A steel rack on a welding cart carries a welding source and a control cabinet. This is its corner post, where the rear panel and the source's front meet.

Datum: the middle of the post's foot; x to the rear, y away from the source's front, z up.
- It stands on a foot plate, and its top is at z = 357, level with the rack's rails. The rails are cut to suit it and welded on.
- The rear panel lies on the plane x = 25, with M5 screws at y = 10, z = 157 and 342.
- The source's front lies on the plane y = −35, with M5 screws at x = −13, z = 142 and 297.
- The source's case passes at x = −31.
- A closing plug reaches 10 mm into the top.
- Load: 610 N from above, and 400 N along x at the top, if the other posts give no help.
- 150 a year.

Two flat faces at a right angle with screws in them, and rails welded to the other two: that is box section. I take 70 × 50 × 3 in S235, sawn to 357 mm. Its front face is then at x = −25, 6 mm clear of the source's case.

As a lone cantilever it sees 400 × 357 / 10,400 mm³ = 14 MPa, and the 610 N add about 1 MPa. A lighter tube would carry that, but it would leave less flat width for screws that sit off the middle.

A 3 mm wall is too thin for a good M5 thread, and nobody can hold a nut inside. So each screw gets a 7 mm hole for a rivet nut, drilled through one wall only. The top hole's edge is 11.5 mm under the end of the tube, which leaves the plug its 10 mm.

The model, in OpenSCAD:

```openscad
// Main post.

$fn = 96;

RIVET_NUT = [7, 11];

TUBE_GAUGE = 3;  // wall of all box sections

RACK_X = 390;
RACK_Z = 365;
RACK_FOOT = [100, 70, 8];
MAIN_POST = [50, 70];
POST_LENGTH = RACK_Z - RACK_FOOT[2];
MAIN_POST_AT = [RACK_X - MAIN_POST[0] / 2, MAIN_POST[1] / 2, RACK_FOOT[2]];

// Screw places in the rack's frame
panel_screws = [for (z = [165, 350]) [RACK_X, 45, z]];
source_screws = [for (z = [150, 305]) [RACK_X - MAIN_POST[0] + 12, 0, z]];

// A through hole from a face at z = 0, with z out of the metal.
module drill(d, depth, proud = 0.5) {
    translate([0, 0, -depth - proud])
        cylinder(d = d, h = depth + 2 * proud);
}

module rectangle_rounded(wide, deep, r) {
    offset(r = r)
        square([wide - 2 * r, deep - 2 * r], center = true);
}

// Box section standing on z = 0.
module box_tube(wide, deep, length) {
    linear_extrude(height = length)
        difference() {
            rectangle_rounded(wide, deep, 2 * TUBE_GAUGE);
            rectangle_rounded(wide - 2 * TUBE_GAUGE, deep - 2 * TUBE_GAUGE, TUBE_GAUGE);
        }
}

difference() {
    box_tube(MAIN_POST[0], MAIN_POST[1], POST_LENGTH);

    // holes in one wall each
    for (place = panel_screws)
        translate(place - MAIN_POST_AT)
            rotate([0, 90, 0])
                drill(RIVET_NUT[0], TUBE_GAUGE);
    for (place = source_screws)
        translate(place - MAIN_POST_AT)
            rotate([90, 0, 0])
                drill(RIVET_NUT[0], TUBE_GAUGE);
}
```
